This is the body of the left-hand camera on a robot's tilting head, and part of an explosion-proof room.

Datum: where the tilt axis crosses the camera's own axis, in mm.

- Front cap seats 113 ahead, rear cap 124 behind. Both have an M114 × 1.5 thread on a 17 long spigot, an O-ring 110 × 2 at its root, and a flange 118 across.
- A hollow arm, 50 across, enters from the right on the tilt axis and is joined for good.
- A socket, 26 across, is joined on top, straight above the datum.
- Camera block inside: 52 wide, 60 high. It is held by a lug, 4 thick, welded to the bottom of the bore with its front face 30 behind.
- Test pressure 10.5 bar. Threads must engage at least five turns and 8 mm.
- 100 N may press down 175 ahead.
- Outdoors, hosed and wiped; it should stay bright.
- Fifty needed a year.

304 stainless gives a body that can be welded, polished and left bare outdoors. Tube of 118 × 3 is not a stock size, and fifty bodies, 12 m a year, don't pay for a special draw. So the body is turned and bored from 304 hollow bar, 125 × 100, and its openings are milled.

The wall is thinnest in the reliefs behind the threads, at 1.7 mm. At 10.5 bar the hoop stress there is 1.05 × 57.3 / 1.7 = 35 MPa, low for 304.

Each end starts with a plain land 4 long, where the cap's O-ring seals before the thread begins. The thread runs on to 18 from the end, so about 12 mm of the cap's spigot engages: eight turns.

The side opening is 50.2 and the top one 26.2, which leaves 0.2 for placing arm and socket before welding. Welding pulls a thin tube out of round, so the lands and threads at both ends are cut afterwards. The outside is the same 118 as the caps, so the camera has no step where water or dirt would sit.

The model, in FreeCAD:

```python
"""Camera tube left.

The origin is the datum; z points to the rear, y up and x to the right. So RIGHT here means up, and LEFT down.
"""

import math
import FreeCAD as App
import Part
from FreeCAD import Vector

RIGHT = Vector(0, 1, 0)
WELD_GAP = 0.2
NECK_D = 50
CAMERA_D = 118
CAMERA_BORE = 112
TUBE_ENDS = (-113, 124)
CAMERA_THREAD = 114
CAP_LAND, CAP_SPIGOT_L = 4, 17  # a threaded cap's O-ring lies on a plain land ahead of the thread
SOCKET_D = 26


def half_section(points):
    """The half section of a turned piece, as (radius, z); a third value chamfers that corner."""
    out = []
    for k, p in enumerate(points):
        here = Vector(p[0], 0, p[1])
        if len(p) > 2:
            for q in (points[k - 1], points[(k + 1) % len(points)]):
                out.append(here + (Vector(q[0], 0, q[1]) - here).normalize() * p[2])
        else:
            out.append(here)
    return Part.Face(Part.makePolygon(out + out[:1]))


def drill(shape, spots, way, d, depth):
    """Holes into the face that looks that way."""
    return shape.cut([Part.makeCylinder(d / 2, depth + 1, p - way * depth, way) for p in spots])


def cap_socket(thread, mouth):
    """From inside to the mouth: a relief, the thread, and the land for the O-ring."""
    r, end, inward = thread / 2, CAP_SPIGOT_L + 1, -math.copysign(1, mouth)
    steps = [(r + 0.3, end + 4), (r + 0.3, end), (r, end), (r, CAP_LAND + 0.4), (r + 0.1, CAP_LAND + 0.3), (r + 0.1, 0, 0.6)]
    return [(p[0], mouth + inward * p[1], *p[2:]) for p in steps]


side = -1

front, rear = (cap_socket(CAMERA_THREAD, end) for end in TUBE_ENDS)
r, bore = CAMERA_D / 2, CAMERA_BORE / 2
profile = half_section([*((r, end, 0.3) for end in TUBE_ENDS), *rear[::-1], (bore, rear[0][1]), (bore, front[0][1]), *front])
tube = profile.revolve(Vector(0, 0, 0), Vector(0, 0, 1), 360)
tube = drill(tube, [Vector(-side * r, 0, 0)], Vector(-side, 0, 0), NECK_D + WELD_GAP, 20)
tube = drill(tube, [Vector(0, r, 0)], RIGHT, SOCKET_D + WELD_GAP, 10)

result = tube
Part.show(result)
```
